- A hollow pivot for the wrist of a painting robot. The wrist swings on its outside, and a drive shaft spins inside it on the same axis.
- Datum: the outer seat face on the fork prong. The prong has a 44 mm bore, 5.5 mm deep, and four M3 threads on a 54 mm circle.
- Inward: a seal lip runs on 35 mm, 7 to 11 mm from the datum. A 30 x 42 x 7 bearing lies from 12 to 19 mm. Its inner ring must slide on for assembly, be preloaded, and not creep.
- Inside: an 8 mm shaft in two 8 x 16 x 5 bearings, with an 8 x 14 x 4 seal against gear grease. A mitre gear sits on its inner end, 23.5 mm in.
- A belt pulls the shaft with 100 N, 13 mm outward of the datum. A pulley leaves 8.5 mm of room there.
- The wrist loads the pivot with about 120 N at rest.
- Production: 400 a year.

Everything here shares one axis, so I turn the part from 7075 bar and drill four holes. Hard anodising gives the seal's lip a surface that it won't wear into. A layer 0.05 mm thick adds about 0.05 mm to an outside diameter and takes as much from a bore, so every size here is the one after anodising, and the lathe allows for it.

The small bearings sit at the two ends, as far apart as gear and pulley allow: 23.5 mm between centres. The belt hangs 8.5 mm outside the outer one, which then carries 100 × 32 / 23.5 = 136 N. Both seats finish 0.015 mm under 16 mm for a press fit, and the shaft seal has its 14 mm bore just behind the inner one.

Outside, a 62 mm flange, 4 mm thick, takes the screws, and a 43.96 mm pilot centres it in the prong. The bearing's land is 29.98 mm, so the ring slides on. The shoulder to the 35 mm seal land stands 1 mm clear of the ring, which is room for a wave spring. A groove 2 mm wide and 1.2 mm deep holds an O-ring that stops creep.

CAD program (build123d, mm):

```python
"""Wrist journal."""

import math
from collections import namedtuple
from build123d import *

LEAD_IN_RUN = 3  # an O-ring's lead-in is so many times as long as it is deep: 18 degrees, to ISO 3601-2
PITCH = {3: 0.5, 4: 0.7, 5: 0.8, 6: 1, 8: 1.25}
CLEAR = {3: 3.4, 4: 4.5, 5: 5.5, 6: 6.6, 8: 9}
Z = Vector(0, 0, 1)
Reducer = namedtuple("Reducer", "od flange pcd n m body front length out_d out_pcd out_n out_m bore in_d in_pcd end stub", defaults=(0,))
FLAT_5 = Reducer(74, 5, 66, 8, 3, 56, 18.5, 26.5, 51, 26, 6, 4, 0, 8, 0, 36, stub=9)
WRIST_BEARING = (30, 42, 7)
SHAFT_BEARING = (8, 16, 5)
SHAFT_PLAY = 0.02
FLOAT = 1
GRIP = 0.015
CREEP_GROOVE = (2, 1.2)
WRIST_SEAL = (35, 42, 4)
SHAFT_SEAL = (8, 14, 4)
OUTPUT_5 = 28
SEAT_5 = OUTPUT_5 + FLAT_5.front
WRIST_HALF = 40
WRIST_PILOT = 44
WRIST_JOURNAL_PCD = 54
WRIST_BEARING_Y = WRIST_HALF - 0.5 - WRIST_SEAL[2] - FLOAT - WRIST_BEARING[2]
MITRE_BACK = 23


def polar(r, angle, centre=(0, 0)):
    return centre[0] + r * math.cos(math.radians(angle)), centre[1] + r * math.sin(math.radians(angle))


def bolt_circle(pcd, n, start=0):
    return [polar(pcd / 2, start + 360 * k / n) for k in range(n)]


def level(z):
    return Plane.XY.offset(z)


def turned(profile, plane=Plane.XY):
    """A solid of revolution about the plane's normal from (radius, height) corners; a third number rounds that corner."""
    with BuildPart() as solid:
        with BuildSketch(Plane(plane.origin, plane.x_dir, -plane.y_dir)):
            add(rounded_polygon(profile))
        revolve(axis=Axis(plane.origin, plane.z_dir))
    return solid.part


def rounded_polygon(corners):
    area = sum(a[0] * b[1] - a[1] * b[0] for a, b in zip(corners, corners[1:] + corners[:1]))
    with BuildSketch() as outline:
        Polygon(*[c[:2] for c in corners[:: 1 if area > 0 else -1]], align=None)
        for u, v, radius in (c for c in corners if len(c) == 3):
            fillet(outline.vertices().sort_by_distance((u, v, 0))[0], radius)
    return outline.sketch


class Holes(namedtuple("Holes", "name kind at out d depth thread pitch")):
    """Like holes with their mouths at the points "at", open toward "out". kind: drill, tap, ream, mill, back (a wall's far side), seat (H7), bore (H7 with a lead-in) or cone (an O-ring's lead-in, down to d)."""

    def solids(self):
        r, depth = self.d / 2, self.depth
        if self.kind == "tap":
            core = (self.d - self.pitch) / 2
            wall = [(r, 0), (r, -self.thread)] + ([(core, -self.thread), (core, -depth), (0, -depth - 0.36 * core)] if depth > self.thread else [(0, -depth)])
        elif self.kind == "bore":
            wall = [(r + 0.4, 0), (r, -0.4), (r, -depth), (0, -depth)]
        elif self.kind == "cone":
            wall = [(r + depth / LEAD_IN_RUN, 0), (r, -depth), (0, -depth)]
        else:
            wall = [(r, 0), (r, -depth), (0, -depth)]
        cutter = turned([(0, 0)] + wall)
        return [Plane(p, z_dir=self.out) * cutter for p in self.at]


def holes(name, kind, plane, points, out, d, depth, thread=None, pitch=None):
    return Holes(name, kind, [plane.from_local_coords(p) for p in points], out, d, depth, thread or depth, pitch or PITCH.get(d))


def cutters(table):
    return [solid for row in table for solid in row.solids()]


SLIP = 0.02  # a pilot's radius is this much under its seat's


def broken(profile, corners, size=0.5):
    """The profile with a chamfer at each of the corners, given by their places in the list."""
    out = []
    for k, corner in enumerate(profile):
        if k not in corners:
            out.append(corner)
            continue
        for other in (profile[k - 1], profile[(k + 1) % len(profile)]):
            share = size / math.dist(corner[:2], other[:2])
            out.append((corner[0] + (other[0] - corner[0]) * share, corner[1] + (other[1] - corner[1]) * share))
    return out


def annulus(r0, r1, z0, z1, plane=Plane.XY):
    return turned([(r0, z0), (r1, z0), (r1, z1), (r0, z1)], plane)


def creep_groove(r, z):
    width, deep = CREEP_GROOVE
    return r - deep, r, z - width / 2, z + width / 2


SHAFT_BEARINGS_Y = (MITRE_BACK + 2, 48.5)
WJ_IN, WJ_OUT, WJ_SHOULDER = SHAFT_BEARINGS_Y[0] - SEAT_5, SHAFT_BEARINGS_Y[1] + SHAFT_BEARING[2] - SEAT_5, WRIST_BEARING_Y + WRIST_BEARING[2] + FLOAT - SEAT_5
WJ_SEAT, WJ_R, WJ_SEAL = (SHAFT_BEARING[1] - GRIP) / 2, (WRIST_BEARING[0] - SHAFT_PLAY) / 2, WJ_IN + SHAFT_BEARING[2] + 0.5 + SHAFT_SEAL[2]
WRIST_JOURNAL = broken([(WJ_SEAT, WJ_IN), (WJ_R, WJ_IN), (WJ_R, WJ_SHOULDER), (WRIST_SEAL[0] / 2, WJ_SHOULDER), (WRIST_SEAL[0] / 2, -5), (WRIST_PILOT / 2 - SLIP, -5), (WRIST_PILOT / 2 - SLIP, 0), (31, 0), (31, 4), (12, 4),
                        (12, WJ_OUT), (WJ_SEAT, WJ_OUT), (WJ_SEAT, WJ_OUT - SHAFT_BEARING[2]), (6.5, WJ_OUT - SHAFT_BEARING[2]), (6.5, WJ_SEAL), (SHAFT_SEAL[1] / 2, WJ_SEAL),
                        (SHAFT_SEAL[1] / 2, WJ_IN + SHAFT_BEARING[2]), (WJ_SEAT, WJ_IN + SHAFT_BEARING[2])], (0, 1, 3, 5, 8, 10, 11), 0.4)
WRIST_JOURNAL_GROOVE = creep_groove(WJ_R, WJ_SHOULDER - FLOAT - WRIST_BEARING[2] / 2)
WRIST_JOURNAL_CUTS = [holes("screws", "drill", level(4), bolt_circle(WRIST_JOURNAL_PCD, 4, 45), Z, CLEAR[3], 4)]
profile = WRIST_JOURNAL
cuts = WRIST_JOURNAL_CUTS
grooves = [WRIST_JOURNAL_GROOVE]

with BuildPart() as piece:
    add(turned(profile))
    for groove in grooves:
        add(annulus(*groove), mode=Mode.SUBTRACT)
    if cuts:
        add(cutters(cuts), mode=Mode.SUBTRACT)

result = piece.part
```
